- Gives a 7.9 kg robotic mower its grip on damp grass, on slopes of 45 %, forwards and backwards. All four wheels drive, and the mower turns by skidding.
- Sits for good on a rim of glass-filled polypropylene. From the middle of the tread: 145 mm across, 25 mm wide, 0.6 mm smaller at its edges, with a central bead 1 mm high and 2 mm wide on top.
- Outside diameter 160 mm, which sets the travel speed. The next axle is 169 mm away with an equal wheel.
- Load: about 20 N a wheel, 39 N when two carry the mower; up to 3.7 N m of drive.
- Mud, sun and rain. 32,000 a year.

Skid turns would work a stretched-on tyre off its rim. This one is moulded over the finished wheel in a thermoplastic elastomer that bonds to polypropylene, and the rim's bead holds it sideways as well.

A 3.5 mm base carries blocks 4 mm high. There are two rows of 20, and one row is shifted by half a pitch. Each block is about 12 mm long at the tread against a half pitch of 12.6 mm, so nearly always one row or the other is on the ground and the wheel rolls evenly. The blocks are alike fore and aft, as the mower drives both ways.

The mould parts between the rows, so each half forms its own row and the stagger costs no slides. The tyre is 26 mm wide and stands 0.5 mm past the rim on each side. The tread is 0.3 mm lower in radius at its edges, which gives it draft.

The part in FreeCAD (millimetres):

```python
"""Tyre. Moulded over the rim: two rows of blocks, staggered."""

import math

import FreeCAD as App
import Part
from FreeCAD import Vector

wheel_r = 80
wheel_width = 26
rim_r = 72.5
tread_r = 76
tread_blocks = 20
block_length = 13
AXIS = Vector(0, 0, 1)


def profile(points):
    """A half section (r, z) to revolve about z."""
    corners = [Vector(r, 0, z) for r, z in points]
    return Part.Face(Part.makePolygon(corners + corners[:1]))


def block_outline(z, inset):
    """The trapezoid of a block at height z, wide side inwards, with its sides moved in by inset."""
    slope = math.radians(75)
    inner, outer = wheel_r - 2 - 3.5, wheel_r - 2 + 3.5

    def half_length(r):
        return (block_length + 2) / 2 - (r - inner) / math.tan(slope) - inset / math.sin(slope)

    r1, r2 = inner + inset, outer - inset
    y1, y2 = half_length(r1), half_length(r2)
    corners = [Vector(r1, -y1, z), Vector(r2, -y2, z), Vector(r2, y2, z), Vector(r1, y1, z)]
    return Part.makePolygon(corners + corners[:1])


half, edge = wheel_width / 2, wheel_width / 2 - 0.5
blocks = []
for way, start in ((1, 0), (-1, 180 / tread_blocks)):
    taper = half * math.tan(math.radians(1))
    block = Part.makeLoft([block_outline(0, 0), block_outline(way * half, taper)], True, True)
    for i in range(tread_blocks):
        blocks.append(block.rotated(Vector(0, 0, 0), AXIS, start + i * 360 / tread_blocks))
tyre = blocks[0].multiFuse(blocks[1:])

envelope = profile([(0, -half), (wheel_r - 0.3, -half), (wheel_r, 0), (wheel_r - 0.3, half), (0, half)])
tyre = tyre.common(envelope.revolve(Vector(0, 0, 0), AXIS, 360))

tread = profile([(0, -half), (tread_r - 0.3, -half), (tread_r, 0), (tread_r - 0.3, half), (0, half)])
tyre = tyre.fuse(tread.revolve(Vector(0, 0, 0), AXIS, 360)).removeSplitter()

rim = [(rim_r - 0.3, half), (rim_r - 0.3, edge), (rim_r, 1.5), (rim_r + 1, 1)]
bore = profile([(0, half), *rim, *[(r, -z) for r, z in rim[::-1]], (0, -half)])
tyre = tyre.cut(bore.revolve(Vector(0, 0, 0), AXIS, 360)).removeSplitter()

result = tyre
Part.show(result)
```
